A robot's suspension arm turns on a 25 mm hardened pin, which slides into two steel lugs from outside. Something has to stop the pin from creeping out or turning, and dealers must be able to remove it with a hex key.

Position is given from the pin's axis, on the outer lug's outer face:

- The pin stands 12.5 mm out of this face. It may have a flat-bottomed slot across its top, next to the face, at most 4 mm deep.
- The lug is 10 mm thick, with two M6 threads 28 mm apart, 21 mm above the axis.
- Welded plates stand on both sides; 60 mm of width is free.
- Friction pushes the pin along with up to 800 N and turns it with up to 10 N m.

Indoor use; 600 pieces a year.

A flat plate that dips into the slot does both jobs: its faces stop the pin from sliding, and its straight lower edge on the slot's floor stops it from turning.

It is 48 × 24 mm, laser cut from 5 mm S235 and zinc plated. The lower edge lies 8.7 mm above the axis, 0.2 mm clear of a slot 4 mm deep, so it goes in without filing. It overlaps the pin by nearly 4 mm. That segment is about 47 mm², and 800 N on it gives 17 MPa, so mild steel is ample.

Two 6.6 mm holes take M6 screws, which a dealer reaches from outside. The corners are rounded to 3 mm for the fingers. The plate fits with either face outward. Upside down it sits 0.6 mm higher and still holds the pin.

The model, in CadQuery:

```python
"""Keeper."""

import cadquery as cq

PIVOT_D = 25
KEEPER, KEEPER_PITCH, KEEPER_UP, KEEPER_BITE = (48, 24, 5), 28, 21, 4
CLEAR = {3: 3.4, 4: 4.5, 5: 5.5, 6: 6.6, 8: 9, 10: 11}  # ISO 273 clearance holes
BOTH = (-1, 1)

KEEPER_SCREWS = [(s * KEEPER_PITCH / 2, KEEPER_UP) for s in BOTH]

keeper = (
    cq.Workplane("XY")
    .box(*KEEPER, centered=(True, False, False))
    .edges("|Z")
    .fillet(3)
    .translate((0, PIVOT_D / 2 - KEEPER_BITE + 0.2, 0))
)
screw_holes = (
    cq.Workplane("XY")
    .pushPoints(KEEPER_SCREWS)
    .circle(CLEAR[6] / 2)
    .extrude(KEEPER[2])
)

result = keeper.cut(screw_holes)
```
